Fill the space under the crown of each hull's first bay with buoyancy. The vehicle works at 3,000 m, and lift placed high keeps it upright. Measure from the hull's axis, and aft from the rear face of the front bulkhead.

The hull skin's inside radius is 223 mm, and the skin lifts off upward for service. A mast or switch case stands behind the bulkhead and ends at 60 mm. The next frame begins at 505 mm. A pressure housing of 145 mm radius lies on the axis from 360 mm aft; it must lift out once the skin is off.

On the inboard side a deck rail stands 217.5 mm from the axis, 55 to 75 mm up. On the outboard side a frame bar reaches up to 51 mm above the axis. Each vehicle has two hulls, so we need eight a year.

Plain foam would be crushed at 30 MPa, so this is a syntactic grade rated for 3,000 m, at 0.42 g/cm³. It doesn't bend, and eight a year hardly pay for a mould to cast it in, so the block is routed from the solid, on both sides.

The outside follows the skin at 222.9 mm radius and is bonded to it, so block and skin lift off together and free the housing. The inside radius is 149 mm, 4 mm clear of the housing. The block starts 60 mm above the axis, over the outboard bar, and is 420 mm wide, which leaves 7.5 mm to the deck rail.

It is 430 mm long, with 10 mm to the case in front and 5 mm to the frame behind. The section is about 34,000 mm², so the volume is 14.6 litres and the lift is 14.6 × (1.025 − 0.42) = 8.8 kg.

CAD program (build123d, mm):

```python
"""Short crown foam. x and z are measured from the hull's axis, z up; y runs aft from the block's front end, 70 mm behind the bulkhead's rear face."""

from functools import cache
from build123d import *

HULL_R = 228
SKIN = 5
NOSE_SEAM = 970
TAIL_SEAM = 3780
FRAME_T, FRAME_R = 20, HULL_R - SKIN - 0.1
SADDLE_PITCH = 690
SADDLE_Y = [1505 + k * SADDLE_PITCH for k in range(4)]
FRAME_Y = [NOSE_SEAM + FRAME_T / 2, *SADDLE_Y, TAIL_SEAM - FRAME_T / 2]
FOAM_R = 149
CROWN_FOAM = (420, 60)
FOAM_GAPS = (10, 6)  # only for the blocks in other bays, whose lengths follow this one's 430 below
FOAM_LENGTHS = (430, *(b - a - FRAME_T - sum(FOAM_GAPS) for a, b in zip(SADDLE_Y[2:], FRAME_Y[-2:])))
AFT = (0, 1, 0)


def foam_section(width, base):
    """A block that lines the skin, in x and z; it lies along y."""
    with BuildSketch() as section:
        Circle(FRAME_R)
        Circle(FOAM_R, mode=Mode.SUBTRACT)
        with Locations((0, base)):
            Rectangle(width, HULL_R, align=(Align.CENTER, Align.MIN), mode=Mode.INTERSECT)
    return section.sketch


@cache
def foam_block(size, length):
    with BuildPart() as block:
        extrude(Plane.XZ * foam_section(*size), amount=length, dir=AFT)
    return block.part


result = foam_block(CROWN_FOAM, FOAM_LENGTHS[0])
```
